- Spindle of an optical encoder; turns with a motor's shaft and carries the code disc.
- Datum: rear end face of the motor shaft; z rearward, in mm.
- Motor shaft: 1:10 taper socket, 9.25 at the mouth, 11 deep, then an M5 thread to 20 deep.
- Two ball bearings 10 × 22 × 6, from z = 4 and z = 10.5, to be bonded; a retaining ring stands in front of them.
- Glass disc: 12 bore, 39 across, 1.1 thick, front face at z = 20.
- Circuit board from z = 23.2, with a 12 hole on the axis.
- Up to 5,000 rpm, 107 °C; the disc must run true.
- Fitted and removed from the rear only, without knocking the bearings.
- 5,000 a year.

Access from the rear only means a hollow spindle: an M5 screw passes through and pulls the taper home. A 1:10 taper centres without play, but it also sticks. So the last 9 mm of the bore has an M6 thread, whose crests must be opened to just over 5 mm for the M5 screw to pass. With that screw out, an M6 bolt pushes on the land at the bottom of the socket and jacks the spindle free. The land lies 33 mm in from the spindle's rear end, so the bolt must be threaded up to its head, and 50 mm long.

The rest of the bore is 6.2 mm, which leaves 1 mm of wall at the taper's tip. For that thin end I choose 42CrMo4.

The bearing seat is 9.975 mm, 0.025 mm under the bearings' bore, as room for retaining compound. A 13 mm shoulder stops the rear bearing, and a 9.6 mm groove in front takes the ring. The disc is glued on an 11.95 mm spigot against a 19 mm flange. The spigot alone does not make it run true: 0.05 mm of play in the disc's bore can leave it 0.025 mm off the axis. So the disc must be centred by its track, with the spindle turning in its bearings after these are bonded, before the disc's glue sets.

Taper, bearing seat and bore are turned in one chucking, so the bearings run true to the motor shaft but for the compound's play, which can leave them 0.0125 mm off.

The model, in OpenSCAD:

```openscad
// Encoder shaft.

$fn = 96;
eps = 0.01;

ENCODER_BEARING = [10, 22, 6];  // 6900
ENCODER_SHIM = [16, 22, 0.5];  // DIN 988, between the outer rings
BOND = 0.025;  // play for the retaining compound on the encoder's bearings
TAPER_D = 9.25;  // 1:10 encoder taper
TAPER_L = 10;
TAPER = 0.1;
ENCODER_Z = 4;
DISC_BORE = 12;
DISC_Z = 20;
ENCODER_SHAFT_END = 22;

ENCODER_BEARING_Z = [ENCODER_Z, ENCODER_Z + ENCODER_BEARING[2] + ENCODER_SHIM[2]];
ENCODER_SEAT_END = ENCODER_BEARING_Z[1] + ENCODER_BEARING[2];
ENCODER_CLIP_GROOVE = [9.6, 1.1];  // DIN 471 10 x 1
ENCODER_SHAFT_FRONT = [
    [TAPER_D - TAPER * TAPER_L, -TAPER_L],
    [TAPER_D + TAPER, 1],
    [ENCODER_BEARING[0] - BOND, 1.6],
    [ENCODER_BEARING[0] - BOND, ENCODER_SEAT_END],
    [13, ENCODER_SEAT_END],
    [13, DISC_Z - 1.5],
    [19, DISC_Z - 1.5],
    [19, DISC_Z]
];
ENCODER_SHAFT_REAR = [
    [DISC_BORE - 0.05, DISC_Z],
    [DISC_BORE - 0.05, ENCODER_SHAFT_END - 0.4],
    [DISC_BORE - 0.7, ENCODER_SHAFT_END]
];
ENCODER_SHAFT_BORE = 6.2;
JACK_D = 6;
JACK_L = 9;

// The closed half section through [diameter, z] points, to revolve about z.
module half_section(contour) {
    polygon([for (p = contour) [p[0] / 2, p[1]]]);
}

// The half section between a contour and the axis.
module core_of(contour) {
    half_section(concat(
        [[0, contour[0][1]]],
        contour,
        [[0, contour[len(contour) - 1][1]]]
    ));
}

// A groove about z in a shaft's contour, running toward +z.
function ring_groove(d, depth, width, z) = [
    [d, z - width / 2],
    [d - 2 * depth, z - width / 2],
    [d - 2 * depth, z + width / 2],
    [d, z + width / 2]
];

rotate_extrude()
    difference() {
        core_of(concat(ENCODER_SHAFT_FRONT, ENCODER_SHAFT_REAR));
        half_section(ring_groove(12, 6 - ENCODER_CLIP_GROOVE[0] / 2, ENCODER_CLIP_GROOVE[1],
                                 ENCODER_Z - ENCODER_CLIP_GROOVE[1] / 2));
        core_of([
            [ENCODER_SHAFT_BORE, -TAPER_L - eps],
            [ENCODER_SHAFT_BORE, ENCODER_SHAFT_END - JACK_L],
            [JACK_D, ENCODER_SHAFT_END - JACK_L],
            [JACK_D, ENCODER_SHAFT_END + eps]
        ]);
    }
```
